Four of these fix the landing legs under the frame of a 42 kg spraying drone, 800 a year in all. The upper neighbour is the level underside of a 2.5 mm aluminium plate with four 4.5 mm holes, 33 mm apart across the machine and 18 mm apart along it, for M4 x 10 screws from above; the lower one is a 22 mm carbon tube that leaves downwards and outboard at 18 degrees from vertical, its axis meeting the plate at the middle of the holes. A hard landing pushes 309 N up each leg and bends its top with about 13 N m, in mud, wet and farm chemicals, and a damaged leg must be replaceable.

The leg's 18 degrees are built into the socket: its top face is cut at that slant, so the plate stays flat. It is milled from 6061 and black anodised.

The tube ends on solid metal 19 mm from the plate along its axis. Landing load along it therefore passes straight from tube end to plate, not through the clamp's friction. The foot is 30 mm wide and 46 mm long before the slant; the bending pulls two screws with 13 / 0.033 = 394 N together.

The screws reach 7.5 mm past the plate, into M4 threads 8 mm deep. The drilled holes are 11 mm deep and stop short of the tube's seat.

The tube sits 30 mm deep in a 2.5 mm wall. A 1.5 mm saw slit and one M3 screw, 5 mm from the mouth, pinch it. The lug points outboard, where a key reaches it, so a broken leg can be drawn out and replaced.

The model, in FreeCAD:

```python
"""Leg socket. The leg leaves along z; the slanted face passes through the origin, and -y points outboard."""

import math
import FreeCAD as App
import Part
from FreeCAD import Vector

SIDES = (-1, 1)
CLEAR = {3: 3.4, 4: 4.5, 5: 5.5}
CORNER_R = 4.25  # inside corners, for an 8 mm cutter
LUG_H = 6
LUG_OUT = 8.5
LUG_SCREW = 4.5
LEG_D = 22
TEE_WALL = 2.5
TEE_SLIT = 1.5
TEE_SCREW = 5
SAW_D = 32
SAW_RUN = 12
SPLAY = 18
SOCKET_HEAD, SOCKET_DEPTH, SOCKET_L, SOCKET_W, SOCKET_SCREW, SOCKET_THREAD = 19, 30, 46, 30, (16.5, 9), 8


def four(x, y):
    return [(i * x, j * y) for i in SIDES for j in SIDES]


def sleeve_section(r, z):
    """A tube socket seen from its mouth, with the pinch lug toward -y."""
    # centre of the corner where the lug leaves its sleeve
    cx = LUG_H + CORNER_R
    cy = -math.sqrt((r + CORNER_R) ** 2 - cx ** 2)
    half = math.atan2(-cy, cx) / 2
    mx, my = cx - CORNER_R * math.cos(half), cy + CORNER_R * math.sin(half)
    tx, ty = cx * r / (r + CORNER_R), cy * r / (r + CORNER_R)
    end = -r - LUG_OUT
    lug = Part.makePolygon([Vector(-LUG_H, cy, z), Vector(-LUG_H, end, z), Vector(LUG_H, end, z), Vector(LUG_H, cy, z)])
    arcs = [
        Part.Arc(Vector(LUG_H, cy, z), Vector(mx, my, z), Vector(tx, ty, z)),
        Part.Arc(Vector(tx, ty, z), Vector(0, r, z), Vector(-tx, ty, z)),
        Part.Arc(Vector(-tx, ty, z), Vector(-mx, my, z), Vector(-LUG_H, cy, z)),
    ]
    return Part.Face(Part.Wire(lug.Edges + [arc.toShape() for arc in arcs]))


def tube_socket(d, z0, z1):
    """A slit socket along z from its seat z0 to its mouth z1, with the pinch lug toward -y."""
    r = d / 2 + TEE_WALL
    socket = sleeve_section(r, z0).extrude(Vector(0, 0, z1 - z0))
    socket = socket.cut(Part.makeCylinder(d / 2, z1 - z0, Vector(0, 0, z0)))
    socket = socket.cut(Part.makeCone(d / 2, d / 2 + 0.5, 0.5, Vector(0, 0, z1 - 0.5)))

    x, y, z = -TEE_SLIT / 2, saw_line(d), z1 - SAW_RUN
    low, high = y - SAW_D / 2, y + SAW_D / 2
    sides = Part.makePolygon([Vector(x, low, z), Vector(x, low, z1 + 1), Vector(x, high, z1 + 1), Vector(x, high, z)])
    saw = Part.Arc(Vector(x, high, z), Vector(x, y, z - SAW_D / 2), Vector(x, low, z))
    slit = Part.Face(Part.Wire(sides.Edges + [saw.toShape()]))
    socket = socket.cut(slit.extrude(Vector(TEE_SLIT, 0, 0)))

    screw = Vector(0, -r - LUG_SCREW, z1 - TEE_SCREW)
    socket = socket.cut(Part.makeCylinder(CLEAR[3] / 2, r, screw, Vector(1, 0, 0)))
    return socket.cut(Part.makeCylinder(3 / 2, r, screw, Vector(-1, 0, 0)))


def saw_line(d):
    """Where the slitting saw's centre passes, so that it breaks into a bore of d."""
    return -(d / 2 - 1 + SAW_D / 2)


def socket_face():
    """The leg socket's face against the plate; its z points into the socket."""
    return App.Placement(Vector(0, 0, 0), App.Rotation(Vector(1, 0, 0), -SPLAY) * App.Rotation(Vector(0, 0, 1), 90))


slope = math.tan(math.radians(SPLAY)) * SOCKET_L / 2
profile = [(-SOCKET_L / 2, slope), (SOCKET_L / 2, -slope), (SOCKET_L / 2, SOCKET_HEAD), (-SOCKET_L / 2, SOCKET_HEAD)]
points = [Vector(-SOCKET_W / 2, y, z) for y, z in profile]
socket = Part.Face(Part.makePolygon(points + points[:1])).extrude(Vector(SOCKET_W, 0, 0))
socket = socket.fuse(tube_socket(LEG_D, SOCKET_HEAD, SOCKET_HEAD + SOCKET_DEPTH)).removeSplitter()
for x, y in four(*SOCKET_SCREW):
    hole = Part.makeCylinder(4 / 2, SOCKET_THREAD + 3, Vector(x, y, 0))
    socket = socket.cut(hole.transformed(socket_face().toMatrix()))

result = socket
Part.show(result)
```
